The cross links the two yokes of a universal joint in an ATV drive shaft. Four bearing cups run on it, sealed for life. Distances are from its centre, along each arm.

- Cup: bore 15.6 mm, mouth at 12.7 mm, inner floor at 22.2 mm. The floor takes end thrust.
- Each cup holds 21 loose needles, 2 x 7.8 mm, which need 0.3 mm of float between the floor and the cross.
- Rubber seal on the cup: its inner lip is 13.3 mm across when free and should be stretched by 0.7 mm. Its dust lip, 14.8 to 15.6 mm across, reaches in to 9.85 mm and should be bent back by 0.35 mm.
- The cross is swung between ears 34 mm apart, through their 20 mm bores, before the cups go in.
- 8.8 kN on each arm at 18.2 mm, reversing; each cup rocks up to 15 degrees either way.
- Grease for the whole life must be stored here or in the cups.
- Quantity: 40,000 a year.

Needles running straight on the arms need a hard, ground track over a tough core. So the cross is forged in 16MnCr5, turned, case-hardened to about 60 HRC and ground.

Each trunnion is 15.6 - 2 × 2 - 0.04 = 11.56 mm across and ends at 22.16 mm, 0.04 short of the cup's floor. A step at 14.1 mm stops the needles with their 22.2 - 14.1 - 7.8 = 0.3 mm of float. Behind it a 14 mm land stretches the seal's lip, and a shoulder at 10.2 mm, 16 mm across, bends the dust lip.

The step's foot has an undercut 0.1 mm deep into both track and step, with a 0.3 mm radius. With a plain 0.3 mm fillet, the straight track would start at 14.4 mm and be 22.2 - 14.4 = 7.8 mm long, no more than the needles. Only the rounding of their edges would keep them from riding up the fillet under load. The undercut runs 0.6 mm along the track, so the needles overhang it by that much at most. The 11.36 mm section left there bears 8,800 × 4.2 / 140 = 264 MPa, no more than the shoulder does.

A well of 4.5 x 15 mm in each trunnion stores 0.24 cm³ of grease. It costs little strength, as it lies near the neutral axis.

At the shoulder the nominal bending stress is 8,800 × 8 / 266 = 265 MPa. The fillet there is only 0.3 mm, to stay clear of the dust lip, so its peak is much higher. This is the cross's weak spot in fatigue, and the undercut, with the same radius and nearly the same nominal stress, is hardly stronger.

The part in OpenSCAD (millimetres):

```openscad
// Cross.

$fn = 96;

DRAFT = 5;
STOCK = 1.5;
EAR_OUT = 26;
CUP_SUNK = 0.3;
CUP_L = 13;
CUP_FLOOR = 3.5;
CUP_BORE = 15.6;
CUP_AT = EAR_OUT - CUP_SUNK - CUP_L;  // its mouth, from the centre of the cross
NEEDLE_D = 2;
NEEDLE_L = 7.8;
NEEDLE_FLOAT = 0.3;
NEEDLE_AT = CUP_L - CUP_FLOOR - NEEDLE_L - NEEDLE_FLOAT / 3;
SEAL_GAP = 2.5;
PLAY = 0.04;  // of a trunnion, across and at its end
TRUNNION_D = CUP_BORE - 2 * NEEDLE_D - PLAY;
TRUNNION_EDGE = 0.3;
TRUNNION_END = CUP_AT + CUP_L - CUP_FLOOR - PLAY;
LAND_D = 14;
LAND_END = CUP_AT + NEEDLE_AT - 2 * NEEDLE_FLOAT / 3;  // the seal runs on it, and its step stops the needles
FOOT_DEEP = 0.1;  // the undercut at the step's foot, which keeps its radius out of the needles' float
FOOT_W = 0.6;
WELL_D = 4.5;  // the store of grease in each trunnion
WELL_DEEP = 15;
SHOULDER = CUP_AT - SEAL_GAP;
ARM_D = 16;
BODY_R = 12.5;
BODY_H = 8.5;
RING_D = 19;  // a raised ring on each face
RING_H = 2.5;
RING_EDGE = 1;
DISH_D = 14;
DISH_FLOOR_D = 10;
DISH_DEEP = 2;
eps = 0.01;

// The arc that rounds corner p, on the way from a to b.
function fillet(a, p, b, radius) =
    let (
        u = (a - p) / norm(a - p),
        v = (b - p) / norm(b - p),
        corner = acos(u * v),
        centre = p + (u + v) / norm(u + v) * radius / sin(corner / 2),
        start = p + u * radius / tan(corner / 2) - centre,
        from = atan2(start[1], start[0]),
        sweep = -sign(cross(u, v)) * (180 - corner),
        steps = ceil($fn * abs(sweep) / 360)
    )
    [for (i = [0:steps]) centre + radius * [cos(from + sweep * i / steps), sin(from + sweep * i / steps)]];

module arm() {
    r = TRUNNION_D / 2 + 1;
    end = TRUNNION_END + 1;
    rotate([0, 90, 0])
        rotate_extrude()
            polygon([
                [0, 0],
                [0, end + 1],
                each fillet([0, end + 1], [r, end], [r, LAND_END + 3], STOCK),
                [r, LAND_END + 3],
                [ARM_D / 2, LAND_END + 1],
                [ARM_D / 2, 0]
            ]);
}

module body() {
    crest = [RING_D / 2 - RING_H * tan(2 * DRAFT), BODY_H];
    foot = [RING_D / 2, BODY_H - RING_H];
    rotate_extrude()
        for (m = [0, 1])
            mirror([0, m])
                polygon([
                    [0, 0],
                    [BODY_R, 0],
                    foot,
                    each fillet(foot, crest, [0, BODY_H], RING_EDGE),
                    [0, BODY_H]
                ]);
}

module dish() {
    slope = (DISH_D - DISH_FLOOR_D) / 2 / DISH_DEEP;
    translate([0, 0, BODY_H - DISH_DEEP])
        cylinder(h = DISH_DEEP + eps, r1 = DISH_FLOOR_D / 2, r2 = DISH_D / 2 + eps * slope);
}

module cross_forging() {
    difference() {
        union() {
            body();
            for (i = [0:3])
                rotate([0, 0, 90 * i]) arm();
        }
        dish();
        mirror([0, 0, 1]) dish();
    }
}

// As [radius, distance from the centre of the cross], from the end over the needles' track and the seal's land to the shoulder.
function trunnion_profile() =
    let (
        r = TRUNNION_D / 2,
        land = LAND_D / 2,
        edge = TRUNNION_EDGE,
        foot = [
            [r, LAND_END + FOOT_W],
            [r - FOOT_DEEP, LAND_END + FOOT_W - 2 * FOOT_DEEP],
            [r - FOOT_DEEP, LAND_END - FOOT_DEEP],
            [r + 3 * FOOT_DEEP, LAND_END - FOOT_DEEP],
            [r + 4 * FOOT_DEEP, LAND_END]
        ],
        land_edge = [land, LAND_END - 2 * edge],
        shoulder_rim = [ARM_D / 2 + 1, SHOULDER]
    )
    [
        [r - edge, TRUNNION_END],
        [r, TRUNNION_END - edge],
        foot[0],
        foot[1],
        each fillet(foot[1], foot[2], foot[3], edge),
        foot[3],
        foot[4],
        [land - edge, LAND_END],
        land_edge,
        each fillet(land_edge, [land, SHOULDER], shoulder_rim, edge),
        shoulder_rim
    ];

module cut() {
    well = WELL_D / 2;
    floor_at = TRUNNION_END - WELL_DEEP;
    out = TRUNNION_END + 5;
    tip = [0, floor_at - well * tan(20)];
    rotate([0, 90, 0])
        rotate_extrude()
            polygon([
                tip,
                [well, floor_at],
                [well, TRUNNION_END],
                each trunnion_profile(),
                [ARM_D / 2 + 1, out],
                [0, out]
            ]);
}

difference() {
    cross_forging();
    for (i = [0:3])
        rotate([0, 0, 90 * i]) cut();
}
```
